The signal board of a crop-spraying drone hangs upside down under the nose deck, with its sockets facing the ground. It needs a carrier that shields its back and stands vibration and the push of plugs.

All positions are from the board's centre, in mm, seen from below with y toward the tail. The board is 232 × 68 × 1.6, with 3.2 holes at (−88,−28), (82,−28), (±22,28) and (±110,3). Its back needs 3.5 clear for solder tails. The deck has four M4 threads at (±126,±29), in bosses with flat ends. A rib of the frame stands 53.7 behind the centre.

The sockets are up to 24 high with their plugs in, and the plugs must be reachable from below. The bay is damp and dusty, though out of direct spray. One tray goes into each aircraft, 20,000 a year.

A shallow moulded tray in PA6-GF30 covers the back of the board and brings its own screw posts, so the board needs no inserts or separate spacers.

The walls rise 13 mm and leave about 2 mm round the board. Six posts hold it 9 mm above the outside of the floor. The floor is 2 mm thick and its ribs rise to 5 mm, so solder tails have 4 mm even over a rib. The board's face ends 2.4 mm below the rim, and the sockets stand free for their plugs.

The posts take 2.9 mm tapping screws in 2.4 mm holes. Four ears, 3 mm thick, reach the deck's threads. Thin ribs stiffen the long walls, and a flange as thick as the ears runs all round; in the middle the flange reaches 46.5 mm from the centre and clears the frame's rib. Four bosses with 3.4 mm blind holes stand on the long sides. Post roots, the corners of the board's room and the flange's root are rounded, because vibration would start cracks there. The outer ribs, the bosses and the ears need a radius of at least 0.5 mm for the same reason. Ribs and bosses have 1.5 mm where they leave the walls and 1 mm where they stand on the flange, and they rise to the rim, so that no corner is left above them. The ears leave the flange with 1 mm. A flange that ended at the walls would make a sharp corner at each end, so it goes round the short sides too. The floor's ribs stop about 2 mm short of the walls, and their roots are rounded all round.

The model, in CadQuery:

```python
"""Signal tray. x and y start at the board's centre; z = 0 is the outside of the floor, on the deck's bosses, and z points to the ground."""

import math
import cadquery as cq

SHELL = 2
COVE = 1
WIDE_COVE = 1.5
RIB_COVE = 0.8
TRAY = (240, 76, 13)
TRAY_SCREWS = [(126, -29), (126, 29)]
TRAY_POST = 9
SIGNAL_SCREWS = [(-88, -28), (-22, 28), (22, 28), (82, -28), (-110, 3), (110, 3)]
CLEAR = {3: 3.4, 4: 4.5, 5: 5.5, 8: 8.4}
PILOT = {2.9: 2.4, 4.2: 3.4}


def tan(angle):
    return math.tan(math.radians(angle))


def pairs(points):
    """The points, each mirrored across x = 0 as well."""
    return [(side * x, *rest) for x, *rest in points for side in (1, -1)]


def slab(length, width, z0, z1, radius, angle, at=(0, 0)):
    """A slab with round corners at z0, drawn to z1 and narrowing by the draft angle."""
    plane = cq.Plane((*at, z0), (1, 0, 0), (0, 0, z1 - z0))
    face = cq.Sketch().rect(length, width).vertices().fillet(radius)
    return cq.Workplane(plane).placeSketch(face).extrude(abs(z1 - z0), taper=angle)


def pegs(d, z0, z1, angle, spots):
    """Round bars of diameter d at z0, narrowing toward z1 by the draft angle."""
    run = abs(z1 - z0)
    cone = cq.Solid.makeCone(d / 2, d / 2 - run * tan(angle), run, cq.Vector(0, 0, z0), cq.Vector(0, 0, z1 - z0))
    return cq.Workplane("XY").pushPoints(spots).eachpoint(lambda spot: cone.moved(spot))


def roots(body, z):
    """The edges round whatever stands on the floor at that height."""
    floors = body.faces("|Z").filter(lambda face: abs(face.Center().z - z) < 0.001)
    return floors.newObject([edge for floor in floors.vals() for wire in floor.innerWires() for edge in wire.Edges()])


SIDES = (1, -1)

length, width, high = TRAY
thick, boss_y = SHELL + 1, width / 2 + 3.2

# Each bar makes a rib or a boss on both long sides; the board's room takes out its middle.
walls = slab(length + 0.8, width + 0.8, 0, high, 5, 1.5)
for x in range(-105, 106, 14):
    if abs(x) > 40:
        walls = walls.union(slab(1.5, width + 8, 0, high, 0.5, 1, (x, 0)))
for x in (-33, 33):
    walls = walls.union(slab(7.5, 2 * boss_y + 7.5, 0, high, 3.5, 1, (x, 0)))
# the upright corners where the bars come out
walls = walls.edges(cq.selectors.BoxSelector((-110, -39, 1), (110, 39, 12))).fillet(WIDE_COVE)

# The flange runs all round, is wider at the bosses and carries the ears.
flange = slab(length + 8, width + 11, 0, thick, 4, 2).union(slab(80, width + 17, 0, thick, 1.5, 2))
for x, y in TRAY_SCREWS:
    flange = flange.union(slab(2 * x + 14, 15, 0, thick, 7, 2, (0, y)))
boss_corners = cq.selectors.BoxSelector((-41, -44, 1), (41, 44, 2))
ear_corners = cq.selectors.BoxSelector((-125, -38, 1), (125, 38, 2))
flange = flange.edges(boss_corners + ear_corners).fillet(COVE)

tray = walls.union(flange)
tray = roots(tray, thick).fillet(COVE)  # one cove round walls, ribs and bosses

tray_room = slab(length - 2 * SHELL, width - 2 * SHELL, high, SHELL, 3, 1.5).faces("<Z").edges().fillet(COVE)
bosses = [(x, side * boss_y) for x in (-33, 33) for side in SIDES]
tray = tray.cut(tray_room).cut(pegs(3.4, high, SHELL, 1, bosses))

for x in (-60, 0, 60):
    tray = tray.union(slab(1.4, width - 9, SHELL, 5, 0.5, 1, (x, 0)))  # these end short of the walls
tray = tray.union(pegs(6, SHELL, TRAY_POST, 1, SIGNAL_SCREWS))
tray = roots(tray, SHELL).fillet(RIB_COVE)

pilot_holes = cq.Workplane("XY").pushPoints(SIGNAL_SCREWS).circle(PILOT[2.9] / 2).extrude(TRAY_POST)
ear_holes = cq.Workplane("XY").pushPoints(pairs(TRAY_SCREWS)).circle(CLEAR[4] / 2).extrude(thick)
tray = tray.cut(pilot_holes).cut(ear_holes)

result = tray
```
